Two equal beams carry the turntable of a welding positioner between end walls that stand 876 mm apart. They lie 266 mm apart between centres. A 296 mm square plate is welded on top at mid-length, and the walls to both ends. In each corner between wall and beam a 10 mm gusset is welded on top of the beam; it reaches 53 mm from the wall, and its inner face lies 5 mm outward of the beam's centreline. Each beam bears 1.5 kN, which comes from above or from the side as the cradle tilts by 90°, and the pair passes 390 N m of tilting torque to one wall. Two cable clips with M5 screws go on the underside, 250 and 320 mm from the middle toward the drive. At 400 positioners a year, 800 beams are needed.

The load turns round the beam as the cradle tilts, so a closed section suits better than a channel or a flat. I choose S235 box section, 80 mm high, 40 wide and 4 thick, sawn square to 876 mm.

From wall to plate is 290 mm. With 750 N at each end, and the section's rounded corners allowed for, bending is 217,500 / 16,740 = 13 MPa upright and 217,500 / 11,000 = 20 MPa on its side. The tilting torque acts as a couple of about 1.5 kN on the pair and adds some 13 MPa. The sum of 33 MPa is low, which suits welded joints that see many cycles.

Both ends are welded shut, so hot air needs a way out while the last seam is closed. The two clip holes stay open until after welding, and let the air out. The top has no vent of its own: a 4 mm hole there, 40 mm from one end, would clear the gusset by only 3 mm, and a fillet weld with a 4 mm leg would run into it. The clips' M5 threads go straight into the 4 mm lower wall, which is enough for leads. Both beams have them, so there is only one kind. Paint follows after welding.

The part in CadQuery (millimetres):

```python
"""Cradle beam. It runs along z, from z = 0 at the end away from the drive, with its top toward +Y."""

import cadquery as cq

CRADLE_X = 438
BEAM = (40, 80, 4)
BEAM_CLIPS = (250, 320)  # their holes also vent the beam while it is welded

length = 2 * CRADLE_X

width, height, wall = BEAM
bore = (
    cq.Workplane("XY")
    .rect(width - 2 * wall, height - 2 * wall)
    .extrude(length)
    .edges("|Z")
    .fillet(0.5 * wall)
)
tube = (
    cq.Workplane("XY")
    .rect(width, height)
    .extrude(length)
    .edges("|Z")
    .fillet(1.5 * wall)
    .cut(bore)
)

# clip screws
clip_screws = (
    cq.Workplane("XZ", origin=(0, -height / 2, CRADLE_X))
    .pushPoints([(0, x) for x in BEAM_CLIPS])
    .circle(5 / 2)
    .extrude(-wall)
)

result = tube.cut(clip_screws)
```
